A belt drive and some cables at the back of a robot's elbow need a cover against dust and splashes, to IP54. It closes on a flat milled face. From the forearm's axis the face has an 86 mm radius, and runs out to one side in a lobe 108 mm wide that ends at 160 mm. It has M5 threads at 77 mm radius, at 60, 135, 205 and 300° from the lobe's direction, anticlockwise as seen from behind, and one in the lobe at 152 mm. Round the axis, leads loop out to 71 mm from the face; the motor's shaft, 103 mm out in the lobe, needs only 25 mm. The cover rides on the moving arm and comes off for service; 400 a year.

The contents are deep round the axis and shallow in the lobe, and the cover follows them: 88 mm deep over the leads, 56 over the belt. A box of full depth everywhere would only add weight to a moving arm.

I have it sand cast in A356 over a core, with side walls of 4 mm, which thicken to about 6 where the deep part tapers. The end is 6 mm thick, so the leads have 82 mm of room for their 71. The sides lean inward all the way up, which gives the pattern its draft, and the deep part tapers to a rounded oval end.

The five M5 screws stand inside the outline, so open notches run down the outside to their heads, and a long key reaches them straight from behind. Under each head 8 mm of solid metal carry the clamping. Inside, the wall goes round every notch, so no screw hole opens into the belt room. The rim is milled flat and seals with a film of sealant.

The part in CadQuery (millimetres):

```python
"""Rear cover."""

import math
import cadquery as cq

STOCK = 3  # on the machined faces of castings
CLEAR = 5.5
SINK = 9.5


def polar(r, angle):
    return r * math.cos(math.radians(angle)), r * math.sin(math.radians(angle))


def wrap(circles, z, inset=0):
    """The outline at height z of a band laid anticlockwise round the circles (x, y, radius)."""
    rounds = [(x, y, r - inset) for x, y, r in circles]
    ways = [
        math.atan2(v - y, u - x) - math.acos((r - s) / math.hypot(u - x, v - y))
        for (x, y, r), (u, v, s) in zip(rounds, rounds[1:] + rounds[:1])
    ]
    arcs = []
    for k, (x, y, r) in enumerate(rounds):
        sweep = (ways[k] - ways[k - 1]) % math.tau
        angles = [ways[k - 1] + sweep * t for t in (0, 0.5, 1)]
        arcs.append([(x + r * math.cos(a), y + r * math.sin(a)) for a in angles])
    outline = cq.Workplane("XY", origin=(0, 0, z)).moveTo(*arcs[0][0])
    for k, (start, middle, end) in enumerate(arcs):
        if k:
            outline = outline.lineTo(*start)
        outline = outline.threePointArc(middle, end)
    return outline.close().val()


REAR_R, LOBE_W, LOBE_END, LOBE_R = 86, 108, 160, 26
COVER_KNEE, COVER_LOBE, COVER_DEPTH, COVER_WALL = 44, 56, 88, 4
COVER_END = (60, 28)  # radius of the rear cover's end, and how far it is drawn out toward the motor
SCREW_SPOTS = [polar(77, a) for a in (60, 135, 205, 300)] + [(LOBE_END - 8, 0)]
SCREW_GRIP = 8


def rear_outline(main=REAR_R, inset=0, short=0):
    """Round the forearm's axis, with a lobe round its motor."""
    return [(0, 0, main), *((LOBE_END - LOBE_R - short, side * (LOBE_W / 2 - LOBE_R), LOBE_R - inset) for side in (-1, 1))]


def rear_shell(inset):
    """A low lobe over the belt, and a cone with an oval end over the leads."""
    knee, lobe, end = COVER_KNEE - inset / 4, COVER_LOBE - 1.25 * inset, COVER_DEPTH - 1.5 * inset
    levels = [
        (-STOCK - (inset > 0), rear_outline()),
        (knee, rear_outline(REAR_R - 1.5, 1.5)),
        (end, rear_outline(COVER_END[0], 12, 16)),
    ]
    slope = (REAR_R - 1.5 - COVER_END[0]) / (end - knee)
    oval = cq.Solid.makeLoft(
        [
            wrap([(x, 0, COVER_END[0] + 1 + slope * (end - z)) for x in (0, COVER_END[1])], z, inset)
            for z in (knee, end + 1)
        ],
        True,
    )
    kept = (
        cq.Workplane("XY", origin=(0, 0, -2 * STOCK))
        .circle(LOBE_END + 10)
        .extrude(lobe + 2 * STOCK)
        .union(cq.Workplane(obj=oval))
    )
    shell = cq.Solid.makeLoft([wrap(outline, z, inset) for z, outline in levels], True)
    return cq.Workplane(obj=shell).intersect(kept).faces(">Z").edges().fillet(6 - inset)


def screw_notch(spot, r, bottom, taper=1.2):
    """Room for a screw, open to the outside; it narrows from the cover's top down to bottom."""
    x, y = spot
    out = 1 + 16 / math.hypot(x, y)
    circles = [(x, y, r), (x * out, y * out, r + 1)]
    draft = (COVER_DEPTH - bottom) * math.tan(math.radians(taper))
    return cq.Workplane(obj=cq.Solid.makeLoft([wrap(circles, COVER_DEPTH), wrap(circles, bottom, draft)], True))


skin = rear_shell(0)
for spot in SCREW_SPOTS:
    skin = skin.cut(screw_notch(spot, 7.5, SCREW_GRIP + 2))

room = rear_shell(COVER_WALL)
for spot in SCREW_SPOTS:
    room = room.cut(screw_notch(spot, 7.5 + COVER_WALL, -STOCK - 2))

rim = cq.Workplane("XY").rect(400, 400).extrude(-2 * STOCK)
holes = cq.Workplane("XY").pushPoints(SCREW_SPOTS).circle(CLEAR / 2).extrude(SCREW_GRIP)
sinks = cq.Workplane("XY", origin=(0, 0, SCREW_GRIP)).pushPoints(SCREW_SPOTS).circle(SINK / 2).extrude(3)

cover = skin.cut(room).cut(rim).cut(holes).cut(sinks)

result = cover
```
